A triac switching a 9.6 A heater gives off 8.3 W, and its insulated tab must stay within 40 K of the air in a vented control head without a fan. The sink lies on the tab, 8 mm off an upright circuit board; taking the tab's M3 hole as datum, the board offers M3 screws at x ±16.2, 25 mm up, and at x -16.2, 46.5 mm up. There is room for 28 mm to either side, from 10 mm below the datum to 60 mm above, and 52 mm out from the tab's face; 2,000 a year are wanted.

Still air sets the form: fins must stand upright and far enough apart for air to rise between them. Six fins, 1.5 mm thick at 8.1 mm pitch, leave 6.6 mm channels. They stand 39 mm above a 6 mm base and are 56 mm long, which gives about 0.028 m². At 10 W/m² K, 8.3 W raises that by about 30 K, inside the 40 K allowed.

The section is constant, so it is sawn from an extruded 6063-T6 bar, drilled, tapped and anodised black to help it radiate.

The pitch also suits the screws. At 8.1 mm, the positions x = 0 and ±16.2 all fall midway between fins, so the four M3 holes run straight through the base into open channels. No blind tapping is needed, and 6 mm of aluminium gives 12 turns of thread. The base spreads heat from the tab, which sits at the lower end, where the air enters coolest.

CAD program (build123d, mm):

```python
"""Heat sink. y points up, and z out from the tab's face; the tab's hole, the brief's datum, is at x = 0, y = -23."""

from build123d import *

SINK_L = 56
SINK_H = 45
SINK_BASE = 6
SINK_FINS, SINK_FIN_T, SINK_PITCH = 6, 1.5, 8.1
SINK_SCREWS = [(-2 * SINK_PITCH, 2), (2 * SINK_PITCH, 2), (-2 * SINK_PITCH, 23.5)]
TRIAC_HOLE_Y = -23
CUT = Mode.SUBTRACT


def holes(places, d, depth):
    with Locations(*places):
        Cylinder(d / 2, 2 * depth, mode=CUT)


def sink_outline():
    """Across the fins: x, and the height over the face that takes the triac."""
    xs = [SINK_PITCH * (k - (SINK_FINS - 1) / 2) + s * SINK_FIN_T / 2 for k in range(SINK_FINS) for s in (-1, 1)]
    comb = [(x, z) for k, x in enumerate(xs) for z in ((SINK_BASE, SINK_H), (SINK_H, SINK_BASE))[k % 2]]
    return [(xs[0], 0), *comb[1:-1], (xs[-1], 0)]


with BuildPart() as sink:
    with BuildSketch(Plane.XZ):
        Polygon(*sink_outline(), align=None)
    extrude(amount=SINK_L / 2, both=True)
    holes([*SINK_SCREWS, (0, TRIAC_HOLE_Y)], 3, SINK_BASE)

result = sink.part
```
